A centrifuge bucket holds a rack of sample tubes, swings out through 90° as the rotor reaches 4,500 rpm, and is hung and lifted off from above by hand. Its swing axis, 130 mm from the spindle in a chamber of 225 mm radius, runs through two 32 mm rotor pivots whose ends, with 3 mm edge radii, are 135.6 mm apart and whose 8 mm root radii meet faces 182 mm apart on 13 mm arms at ±45°; the rack is a rounded octagon, 136.8 mm across the axis and 122.8 mm along it, with its top 25 mm above the axis and its feet 64 mm below. Loaded, the bucket weighs 2 kg with its centre of mass 155 mm from the spindle, so it pulls with 2 × 0.155 × 471² = 69 kN; it is autoclaved at 121 °C, must balance its opposite, and 12,000 are made a year.

Every gram adds to the 69 kN, so the bucket is forged in 7075-T6, with its grooves milled, then anodised and matched by weight.

Each groove is open below, so the bucket drops over the pivots and hangs on the round end. Pressure there is 35,000 / (32 × 12) = 91 MPa. The rim rises in an ear over each groove, which leaves 19 mm of metal above it instead of 9, without a taller rim all round.

Along the axis the collar is 166 mm wide and stops where the pivots' root radii begin. Below it the body narrows to a lighter cup with a 10 mm floor. The groove floors leave 0.3 mm of float at each pivot.

The whole outside lies within 86.5 mm of the swing axis. The wall is 225 − 130 = 95 mm away, so 8.5 mm remain at mid-width and somewhat less toward the sides. The pocket's 1° draft lets the forging punch out.

CAD program (build123d, mm):

```python
"""Bucket."""

from functools import cache
from build123d import *

DRAFT = 1
PIVOT_R = 130
PIVOT_D = 32
PIVOT_TIP_R = 3
BUCKET_EAR, BUCKET_RIM, BUCKET_PARTING, BUCKET_BASE, SWING_R = 35, 25, 20, -74, 86.5
BUCKET_PLANS = [  # height, two corners of the octagon, corner radius: a stiff collar over a light cup
    (BUCKET_EAR + 1, (78.5, 27), (24, 80), 25), (BUCKET_PARTING, (80, 31), (29, 83), 25), (5, (79.7, 30.8), (28.8, 82.7), 25),
    (-24, (71.8, 26), (26, 73), 40), (BUCKET_BASE - 1, (70.8, 25.5), (28, 68), 40)]
POCKET_X = 69
POCKET_Y = 62
GROOVE_Y = 67.5
GROOVE_PLAY = 0.4
TIP_Z, WELL_T = PIVOT_R - 192, 2  # tube tips run at 192: 4,347 x g at 4,500 rpm
POCKET_Z = TIP_Z - WELL_T
CUT, KEEP = Mode.SUBTRACT, Mode.INTERSECT
SIDES = (-1, 1)


def outline(*corners):
    """A face through corners (u, v) or (u, v, radius)."""
    with BuildSketch() as sketch:
        with BuildLine():
            Polyline([c[:2] for c in corners], close=True)
        make_face()
        for u, v, radius in (c for c in corners if len(c) == 3):
            fillet(sketch.vertices().sort_by_distance((u, v))[0], radius)
    return sketch.sketch


def turned(*corners):
    """A solid of revolution about z through corners (r, z) or (r, z, radius)."""
    with BuildPart() as solid:
        with BuildSketch(Plane.XZ):
            add(outline(*corners))
        revolve()
    return solid.part


def octagon(quarter, radius):
    """A rounded octagon from its two corners in the first quadrant."""
    half = [*quarter, *[(-x, y) for x, y in quarter[::-1]]]
    return outline(*[(s * x, s * y, radius) for s in (1, -1) for x, y in half])


def pocket_plan(inset):
    return octagon([(POCKET_X - inset, 25 - 0.4 * inset), (32 - 0.4 * inset, POCKET_Y - inset)], 40 - inset)


@cache
def pocket(inset):
    """The room in a bucket, inset from its walls."""
    with BuildPart() as room:
        with BuildSketch(Plane.XY.offset(BUCKET_RIM)):
            add(pocket_plan(inset))
        extrude(amount=POCKET_Z - BUCKET_RIM, taper=DRAFT)
        fillet(room.faces().sort_by(Axis.Z)[0].edges(), 15 - inset)
        Cylinder(SWING_R - 3.3 - inset / 4, 200, rotation=(90, 0, 90), mode=KEEP)
    return room.part


@cache
def bucket_forging():
    ear_y, above = POCKET_Y + 2, BUCKET_EAR + 5
    with BuildPart() as bucket:
        for z, *quarter, radius in BUCKET_PLANS:
            with BuildSketch(Plane.XY.offset(z)):
                add(octagon(quarter, radius))
        loft(ruled=True)
        add(turned((0, BUCKET_BASE), (56, BUCKET_BASE, 22), (101, -16), (101, above), (0, above)), mode=KEEP)
        Cylinder(SWING_R, 200, rotation=(90, 0, 90), mode=KEEP)  # clears the bowl as it swings
        with BuildSketch(Plane.YZ):  # the rim is left standing only in an ear over each groove
            add(outline((-ear_y - 1, above), (-ear_y, BUCKET_RIM), (ear_y, BUCKET_RIM), (ear_y + 1, above)))
        extrude(amount=100, both=True, mode=CUT)
        with BuildSketch(Plane.XZ):
            ear = [(14, BUCKET_EAR, 15), (30, BUCKET_RIM, 15), (90, BUCKET_RIM), (90, above)]
            add(outline(*[(s * x, *rest) for s in SIDES for x, *rest in ear[::s]]))
        extrude(amount=100, both=True, mode=CUT)
        add(pocket(0), mode=CUT)
    return bucket.part


with BuildPart() as groove:  # open below; its round end hangs on the pivot
    with BuildSketch(Plane.XZ.offset(GROOVE_Y)):
        SlotCenterPoint((0, -50), (0, -GROOVE_PLAY / 2), PIVOT_D + GROOVE_PLAY)
    extrude(amount=20)
    fillet(groove.faces().sort_by(Axis.Y)[-1].edges(), PIVOT_TIP_R)
with BuildPart() as bucket:
    add(bucket_forging())
    with PolarLocations(0, 2):
        add(groove.part, mode=CUT)

result = bucket.part
```
